The body of an LED wrist watch, 20,000 a year. Heights run from its rear face, angles clockwise from 12 o'clock.

- Module, 37.7 mm across: enters from behind, stops at 7.5, must not turn.
- Lens, 37.2 mm, in a seal 0.45 thick and 0.8 high: rests at 7.9. Light passes out to radius 18.1.
- Bezel, bore 39.36: pressed on, seated at 7.1.
- Flat back: O-ring 40 × 1, M1.6 screws at (±11, ±19.9).
- Stems, 1.35 mm, at 60° and 115°, height 3.25. Their 0.4 mm O-rings travel from radius 20.0 to 19.2; clips stop them at 18.8.
- Button head at 60°, 8 × 3.4: underside at radius 21.2, stroke 0.8, push 50 N, two 1.8 mm springs at ±2.5.
- Pusher head at 115°, 4.1 mm, over a 2.9 mm spring.
- Bracelet: 16 mm gap, spring bars with 0.8 mm tips at y ±24.5, height 1.9, pull 50 N.
- Sweat, 3 bar.

Sweat and skin call for stainless 316. Lugs, pocket and inner ribs in one piece would need many milling set-ups, so I have it metal injection moulded. Then only the fits are cut: neck, rear face, gland, pusher seat and holes.

A flange 0.4 mm thick, open to radius 18.2, stops the module on one side and carries the lens on the other. At 3 bar the lens pushes with 338 N, about 83 MPa at the flange's root.

The lens seat is 18.95 in radius, which leaves the seal 0.35 mm. The gland is 0.75 deep, a 25% squeeze, and the screws lie outside it.

The O-rings' inner edges reach radius 19.0, about where the main bore begins. Two ribs carry the stem bores on to 18.8 and give the clips a flat seat. The pocket floor at 20.4 ends the button's stroke. A small round rib keys the module. The lug holes are 0.9 mm and go right through, so a bar's tips can be pushed in from outside.

The model, in FreeCAD:

```python
"""Case."""

from math import cos, radians, sin, tan
import FreeCAD as App
import Part
from FreeCAD import Vector

DRAFT = 1
CASE_R, EDGE_R, LUG_CORNER = 22, 0.3, 1.2
SHOULDER_ROOT, SHOULDER_TIP = (15, 16), (12.1, 25.8)
CASE_TOP, CREASE, LUG_SLOPE = 7.1, (24.5, 5.9), 39
LUG_GAP, NOTCH_Y = 16, 22.6  # for a standard 16 mm spring bar
BAR_Y = 24.5
BAR_Z = 1.9
LUG_HOLE = 0.9
BORE_R, FLANGE_R, FLANGE_T = 19, 18.2, 0.4
NECK_R, NECK_EDGE_Z, NECK_CREST, LENS_SEAT_R, LEAD = 19.7, 8.45, 0.2, 18.95, 0.1  # the neck carries the bezel outside and the lens inside
RIB_R, RIB_W, RIB_Z = 18.8, 2.3, 1.4  # ribs that lengthen the stems' bores and seat their clips
KEY_CIRCLE = 19.05
KEY_R = 0.55
KEY_H = 2.3
GASKET_ID, GASKET_CORD, GLAND_W, GLAND_H = 40, 1, 1.5, 0.75  # O-ring 40 x 1, squeezed by a quarter
BACK_SCREWS = [(x, y) for x in (-11, 11) for y in (-19.9, 19.9)]
BACK_SCREW_D = 1.6
TAP_DRILL, TAP_DEPTH, DRILL_DEPTH = 1.25, 3.6, 4.3
CELL_H = 1.6
RETAINER_T = 0.3
RETAINER_Z = 0.8
CONTACT_GAP = 0.6
FILM_T = 0.2
BOARD_T = 0.8
BAFFLE_H = 1.4
MASK_T = 0.2
CELL_Z = RETAINER_Z + RETAINER_T
BOARD_Z = CELL_Z + 2 * CELL_H + CONTACT_GAP
BAFFLE_Z = BOARD_Z + BOARD_T
MASK_Z = BAFFLE_Z + BAFFLE_H + FILM_T
FLANGE_Z = MASK_Z + MASK_T
LENS_Z = FLANGE_Z + FLANGE_T
SWITCH_BODY = (4.5, 3.3, 2.6)
SECTOR = 360 / 13
KEY_ANGLE = -3 * SECTOR
BEZEL_R = 20.5
LENS_SEAL_H = 0.8
NECK_TOP = LENS_Z + LENS_SEAL_H
BUTTON_ANGLE, HEAD, HEAD_CORNER = 60, (8, 3.4, 2), 0.5
STEM_Z, SEAT_R, HEAD_PLAY = BOARD_Z - SWITCH_BODY[1] / 2, 20.4, 0.06
STEM_BORE = 1.4
BUTTON_SPRINGS = [(-2.5, 0), (2.5, 0)]
SPRING_HOLE = 2
SPRING_IN_CASE = 0.9
PUSHER_ANGLE = BUTTON_ANGLE + 2 * SECTOR
PUSHER_COLLAR = (2.2, 0.45)
PUSHER_SEAT_D = 4.2
PUSHER_WELL = 1

ORIGIN, X_AXIS, Z_AXIS = Vector(0, 0, 0), Vector(1, 0, 0), Vector(0, 0, 1)


def dial(r, angle):
    """The point at radius r, angle degrees clockwise from 12 o'clock."""
    return r * sin(radians(angle)), r * cos(radians(angle))


def seat(angle):
    """The floor of a button's seat in the case's flank, with z outward and y toward the face."""
    rotation = App.Rotation(Vector(*dial(1, angle - 90), 0), Vector(0, 0, 1), Vector(*dial(1, angle), 0), "ZXY")
    return App.Placement(Vector(*dial(SEAT_R, angle), STEM_Z), rotation)


def rectangle(width, height, radius=0, y=0):
    """The corners of a rectangle centred on (0, y), for outline()."""
    w, h = width / 2, height / 2
    return [(w, y - h, radius), (w, y + h, radius), (-w, y + h, radius), (-w, y - h, radius)]


def outline(corners, z=0, inset=0):
    """A convex wire at height z, moved inward by inset; corners are (x, y, radius), counterclockwise."""
    points = [Vector(x, y, z) for x, y, _ in corners]
    rounded = []
    for i, point in enumerate(points):
        before = point - points[i - 1]
        after = points[(i + 1) % len(points)] - point
        n0 = Vector(-before.y, before.x, 0).normalize()
        n1 = Vector(-after.y, after.x, 0).normalize()
        inward = (n0 + n1) * (1 / (1 + n0.dot(n1)))
        radius = corners[i][2]
        if radius:
            centre, r = point + inward * radius, radius - inset
            middle = centre - (n0 + n1).normalize() * r
            rounded.append((centre - n0 * r, middle, centre - n1 * r))
        else:
            corner = point + inward * inset
            rounded.append((corner, None, corner))
    edges = []
    for i, (start, middle, end) in enumerate(rounded):
        edges.append(Part.LineSegment(rounded[i - 1][2], start).toShape())
        if middle is not None:
            edges.append(Part.Arc(start, middle, end).toShape())
    return Part.Wire(edges)


def tapered(corners, z0, z1, taper):
    """A solid from z0 to z1 that narrows by taper degrees on each side."""
    inset = abs(z1 - z0) * tan(radians(taper))
    return Part.makeLoft([outline(corners, z0), outline(corners, z1, inset)], True, True)


def turned(points):
    """A solid of revolution about z from (r, z) points."""
    profile = Part.makePolygon([Vector(r, 0, z) for r, z in points + points[:1]])
    return Part.Face(profile).revolve(ORIGIN, Z_AXIS, 360)


def sharp_edges(shape):
    """Edges where two faces meet at 45 degrees or more."""
    sharp = []
    for edge in shape.Edges:
        middle = edge.discretize(3)[1]
        n = [face.normalAt(*face.Surface.parameter(middle)) for face in shape.ancestorsOfType(edge, Part.Face)]
        if len(n) == 2 and n[0].dot(n[1]) < 0.7:
            sharp.append(edge)
    return sharp


def make_case_body():
    """The case before it is drilled."""
    (x0, y0), (x1, y1) = SHOULDER_ROOT, SHOULDER_TIP
    lugs = [
        (x0, -y0, 0), (x0, y0, 0), (x1, y1, LUG_CORNER), (-x1, y1, LUG_CORNER),
        (-x0, y0, 0), (-x0, -y0, 0), (-x1, -y1, LUG_CORNER), (x1, -y1, LUG_CORNER),
    ]
    case = Part.makeCone(CASE_R, CASE_R - LENS_Z * tan(radians(DRAFT / 2)), LENS_Z)
    case = case.rotated(ORIGIN, Z_AXIS, 90)
    case = case.fuse(tapered(lugs, 0, LENS_Z, DRAFT / 2)).removeSplitter()

    # The top falls away in two cones, shoulder and lug
    reach = CREASE[0] + 6
    crown = outline([
        (0, 0, 0), (reach, 0, 0), (reach, CREASE[1] - 6 * tan(radians(LUG_SLOPE)), 0),
        (*CREASE, 1), (BEZEL_R + 0.3, CASE_TOP, 0), (0, CASE_TOP, 0),
    ])
    crown = Part.Face(crown.rotated(ORIGIN, X_AXIS, 90))
    case = case.common(crown.revolve(ORIGIN, Z_AXIS, 360))

    # The lugs are round underneath, so that the links can swing
    side = Part.makeBox(4 * CASE_R, 2 * y1 + 0.2, LENS_Z, Vector(-2 * CASE_R, -y1 - 0.1, 0))
    side = side.makeFillet(BAR_Z, [e for e in side.Edges if e.BoundBox.XLength > 1 and e.CenterOfMass.z < 0.1])
    case = case.common(side).removeSplitter()
    roots = [e for e in case.Edges if abs(abs(e.CenterOfMass.y) - y0) < 1 and e.BoundBox.ZLength > BAR_Z]
    case = case.makeFillet(1.5, roots)
    case = case.makeFillet(EDGE_R, sharp_edges(case))

    notches = [
        tapered(rectangle(LUG_GAP, 10, 0.2, y), 0, CASE_TOP, -DRAFT / 2)
        for y in (NOTCH_Y + 5, -NOTCH_Y - 5)
    ]
    case = case.cut(notches)

    neck = turned([(0, 0), (NECK_R, 0), (NECK_R, NECK_EDGE_Z), (LENS_SEAT_R + NECK_CREST, NECK_TOP), (0, NECK_TOP)])
    lean = FLANGE_Z * tan(radians(DRAFT / 2))
    bore = turned([
        (0, 0), (BORE_R + lean / 2, 0), (BORE_R - lean / 2, FLANGE_Z), (FLANGE_R, FLANGE_Z), (FLANGE_R, LENS_Z),
        (LENS_SEAT_R, LENS_Z), (LENS_SEAT_R, NECK_TOP - LEAD), (LENS_SEAT_R + LEAD, NECK_TOP), (0, NECK_TOP),
    ])
    gland_r = (GASKET_ID + GASKET_CORD) / 2
    gland = turned([
        (gland_r - GLAND_W / 2, 0), (gland_r + GLAND_W / 2, 0),
        (gland_r + GLAND_W / 2, GLAND_H), (gland_r - GLAND_W / 2, GLAND_H),
    ])
    case = case.fuse(neck).removeSplitter().cut(bore).cut(gland)

    key = Part.makeCylinder(KEY_R, KEY_H, Vector(*dial(KEY_CIRCLE, KEY_ANGLE), FLANGE_Z - KEY_H))
    case = case.fuse(key)
    for angle in (BUTTON_ANGLE, PUSHER_ANGLE):
        r = RIB_R + 0.25 - (FLANGE_Z - STEM_Z) * tan(radians(DRAFT / 2))
        rib = tapered(rectangle(RIB_W, 0.5, y=r), FLANGE_Z, RIB_Z, DRAFT / 2)
        case = case.fuse(rib.rotated(ORIGIN, Z_AXIS, -angle))
    return case.removeSplitter().cut(button_pocket())


def button_pocket(depth=3):
    """Its end walls guide the head."""
    head = rectangle(HEAD[0] + 2 * HEAD_PLAY, HEAD[1] + 2 * HEAD_PLAY, HEAD_CORNER + HEAD_PLAY)
    pocket = Part.Face(outline(head)).extrude(Vector(0, 0, depth))
    springs = [
        Part.makeCylinder(SPRING_HOLE / 2, SPRING_IN_CASE, Vector(x, y, 0), Vector(0, 0, -1))
        for x, y in BUTTON_SPRINGS
    ]
    pocket = pocket.multiFuse(springs)
    pocket.Placement = seat(BUTTON_ANGLE)
    return pocket


well = Part.makeCylinder(PUSHER_SEAT_D / 2, PUSHER_WELL + 3, Vector(0, 0, -PUSHER_WELL))
collar = Part.makeCylinder(PUSHER_COLLAR[0] / 2, PUSHER_WELL, Vector(0, 0, -PUSHER_WELL))
well.Placement = seat(PUSHER_ANGLE)
collar.Placement = seat(PUSHER_ANGLE)
case = make_case_body().cut(well).fuse(collar).removeSplitter()
for angle in (BUTTON_ANGLE, PUSHER_ANGLE):
    stem_bore = Part.makeCylinder(STEM_BORE / 2, 3, ORIGIN, Vector(0, 0, -1))
    lead_in = Part.makeCone(STEM_BORE / 2 + LEAD, STEM_BORE / 2, LEAD, ORIGIN, Vector(0, 0, -1))
    stem_bore = stem_bore.fuse(lead_in).removeSplitter()
    stem_bore.Placement = seat(angle)
    case = case.cut(stem_bore)

bar_holes = [
    Part.makeCylinder(LUG_HOLE / 2, 2 * CASE_R, Vector(-CASE_R, y, BAR_Z), X_AXIS)
    for y in (BAR_Y, -BAR_Y)
]
case = case.cut(bar_holes)
case = case.cut([Part.makeCylinder(BACK_SCREW_D / 2, TAP_DEPTH, Vector(x, y, 0)) for x, y in BACK_SCREWS])
case = case.cut([Part.makeCylinder(TAP_DRILL / 2, DRILL_DEPTH, Vector(x, y, 0)) for x, y in BACK_SCREWS])

result = case.removeSplitter()
Part.show(result)
```
